By hand, through a knob, this spindle raises and lowers a magnet carriage by 13 mm and must hold any setting. Heights count from the glass. It stands on a nylon washer, 10 mm across with its top at 7.2, and is centred by a 5.2 mm hole in the steel below, from 5 to 6.2. The carriage's bronze nut is M8, and spans 8.7 to 18.6 at its lowest. Above the nut's travel sits a stop washer, 18 x 1.6 mm with a 6.4 mm bore, kept down by a 2 mm spring pin that also takes the knob's torque. The knob is held by an M3 screw at 43.5. The magnets pull down with up to 200 N, and a user may force the knob with 1.5 N m at either end. One per robot, 20,000 a year.

Everything here is round and concentric apart from one cross hole, so I turn it from free-cutting stainless 303. The M8 thread's lead angle is about 3.2 degrees, less than its friction angle, so the carriage does not run down.

A 4.98 mm foot centres the spindle, and a 10 mm shoulder, 1.5 high, stands on the nylon. The shoulder's top at 8.7 is the nut's lower stop. An undercut of 6.2 mm lets the thread run out before it. The thread ends at 31.6, just where the nut's top arrives after 13 mm, and the step down to the 6 mm stem seats the stop washer.

A forced knob can jam the nut with about 1500 / (3.6 x tan 13°) = 1.8 kN. At the lower stop that is 60 N/mm² on the 6.2 mm neck, at the upper one about 110 on the stem beside the cross hole. The M3 hole's drill point ends 0.4 mm above the cross hole.

The part in CadQuery (millimetres):

```python
"""Lead screw."""

import cadquery as cq

WALL = 2
DRILL_PAST = 2.75  # how far the drill goes past the M3 threads in shaft ends
UNDER_Z = 3
FLOOR_Z = UNDER_Z + WALL
BRIDGE_T = 1.2
MAGNET_H = 10
MAGNET_Z = 4.6
LIFT = 13
SCREW_D = 8
PLATE_Z = MAGNET_Z + MAGNET_H
PLATE_T = 3
PLATE_TOP = PLATE_Z + PLATE_T
THRUST_Z, THRUST_H, THRUST_D, FOOT_D = FLOOR_Z + BRIDGE_T, 1, 10, 5  # nylon washer M5
SHOULDER_H, UNDERCUT_D, UNDERCUT_L = 1.5, 6.2, 1.9
NUT_Z = THRUST_Z + THRUST_H + SHOULDER_H
NUT_TOP = PLATE_TOP + 1
THREAD_END_Z, STEM_D, STEM_TOP_Z, STEM_THREAD = NUT_TOP + LIFT, 6, 43.5, 5.1
STOP_T = 1.6
CROSS_PIN_D = 2
STOP_TOP = THREAD_END_Z + STOP_T
CROSS_PIN_Z = STOP_TOP + CROSS_PIN_D / 2 + 0.05


def turned(*profile):
    """Revolves a profile of (radius, z) about Z."""
    return cq.Workplane("XZ").polyline(profile).close().revolve(360, (0, 0, 0), (0, 1, 0))


def lead_screw_profile():
    foot, shoulder, neck, thread, stem = FOOT_D / 2 - 0.01, THRUST_D / 2, UNDERCUT_D / 2, SCREW_D / 2, STEM_D / 2
    low, seat, start = FLOOR_Z + 0.2, THRUST_Z + THRUST_H, NUT_Z + UNDERCUT_L
    return [(0, low), (foot - 0.2, low), (foot, low + 0.2), (foot, seat), (shoulder, seat), (shoulder, NUT_Z), (neck, NUT_Z), (neck, start), (thread, start),
            (thread, THREAD_END_Z - 0.4), (thread - 0.4, THREAD_END_Z), (stem, THREAD_END_Z), (stem, STEM_TOP_Z - 0.3), (stem - 0.3, STEM_TOP_Z), (0, STEM_TOP_Z)]


def make_lead_screw():  # M8
    """Its shoulder and the washer under its cross pin stop the nut, so that a forced knob's thrust loads no plastic; its torque goes on through the nut to whatever keeps the carriage from turning."""
    cross_pin = cq.Workplane("YZ", origin=(0, 0, CROSS_PIN_Z)).circle(CROSS_PIN_D / 2).extrude(STEM_D, both=True)
    return (
        turned(*lead_screw_profile())
        .cut(tapped_end(STEM_TOP_Z, -1, STEM_THREAD))
        .cut(cross_pin)
    )


def tapped_end(face, way, depth):
    """A blind M3 hole in the end of a shaft."""
    thread, point = face + way * depth, face + way * (depth + DRILL_PAST)
    return turned((0, face), (1.5, face), (1.5, thread), (1.25, thread), (1.25, point - way * 0.75), (0, point))


result = make_lead_screw()
```
